A rover's solar panel lies on two rails, each held up by posts. The joint at the left rear post needs a brace, so that the rail can't rock fore and aft. One a year.

Datum: the centreline of the post's outer face, at the height of the rail's underside.
- The post is a 30 mm square aluminium tube. It has two M6 bolt holes through it from the side, 30 and 63 mm below the datum.
- The rail is a 40 mm square profile running fore and aft against the post's outer face. An 8 mm slot for M6 nuts runs along its underside, 20 mm outboard.
- A cross member behind the post has its top 83 mm below the datum.

A jolt along the rover puts 13 N m on this joint. Rain and sun reach it.

The two seats stand at right angles: the post's side and the rail's underside. A plate folded once fits both. I laser-cut it from 3 mm 5052-H32, which takes the 3 mm bend without cracking and suits its aluminium neighbours.

The upright leaf takes both bolts of the post and ends 75 mm down, 8 mm above the cross member. It widens to 64 mm at the top. There two screws, 38 mm apart, hold the other leaf to the slot.

Those screws decide the thickness. The 13 N m puts 13 / 0.038 = 342 N on one of them, 18.5 mm from the middle of the upright leaf. That bends the fold with 6.3 N m. If half its length works, stress is about 130 MPa, below this alloy's yield of about 190. At 2 mm it would be near 300.

The part in CadQuery (millimetres):

```python
"""Left gusset. x points outboard, y to the rear, z up; the brief's datum lies at (275, 695, 565)."""

import cadquery as cq

CLEAR = {2.5: 2.9, 3: 3.4, 4: 4.5, 5: 5.5, 6: 6.6, 8: 9, 10: 11}  # clearance holes
SHEET, SHEET_R = 3, 3  # aluminium sheet
MEMBER_Y = (133, 710)  # front faces of the two cross members
POST_TUBE = (30, 30, 2, 1)
POST_X = 260
POST_Y = [y - POST_TUBE[0] / 2 for y in MEMBER_Y]
SLOTTED = 40
SLOTTED_X = 295
SLOTTED_Z = 585
GUSSET_BOLTS_Z, GUSSET_SCREWS_Y = (502, 535), (697, 735)

face, top = POST_X + POST_TUBE[0] / 2, SLOTTED_Z - SLOTTED / 2
front, back, root = POST_Y[1] - 12, GUSSET_SCREWS_Y[1] + 12, top - 14
bottom = GUSSET_BOLTS_Z[0] - 12
outer_r = SHEET_R + SHEET

# bent flange under the slotted profile
flange = (
    cq.Workplane("XZ", origin=(0, back, 0))
    .moveTo(face, root)
    .lineTo(face, top - outer_r)
    .tangentArcPoint((outer_r, outer_r))
    .lineTo(SLOTTED_X + 11, top)
    .lineTo(SLOTTED_X + 11, top - SHEET)
    .lineTo(face + outer_r, top - SHEET)
    .tangentArcPoint((-SHEET_R, -SHEET_R))
    .lineTo(face + SHEET, root)
    .close()
    .extrude(back - front)
)

# tapered web against the post
outline = (
    cq.Sketch()
    .polygon([(front, root), (front, bottom), (POST_Y[1] + 16, bottom), (back, root), (front, root)])
    .vertices("<Y")
    .fillet(4)
)
web = cq.Workplane("YZ", origin=(face, 0, 0)).placeSketch(outline).extrude(SHEET)

bolt_holes = (
    cq.Workplane("YZ", origin=(face, 0, 0))
    .pushPoints([(POST_Y[1], z) for z in GUSSET_BOLTS_Z])
    .circle(CLEAR[6] / 2)
    .extrude(SHEET)
)
screw_holes = (
    cq.Workplane("XY", origin=(0, 0, top))
    .pushPoints([(SLOTTED_X, y) for y in GUSSET_SCREWS_Y])
    .circle(CLEAR[6] / 2)
    .extrude(-SHEET)
)

result = flange.union(web).cut(bolt_holes).cut(screw_holes)
```
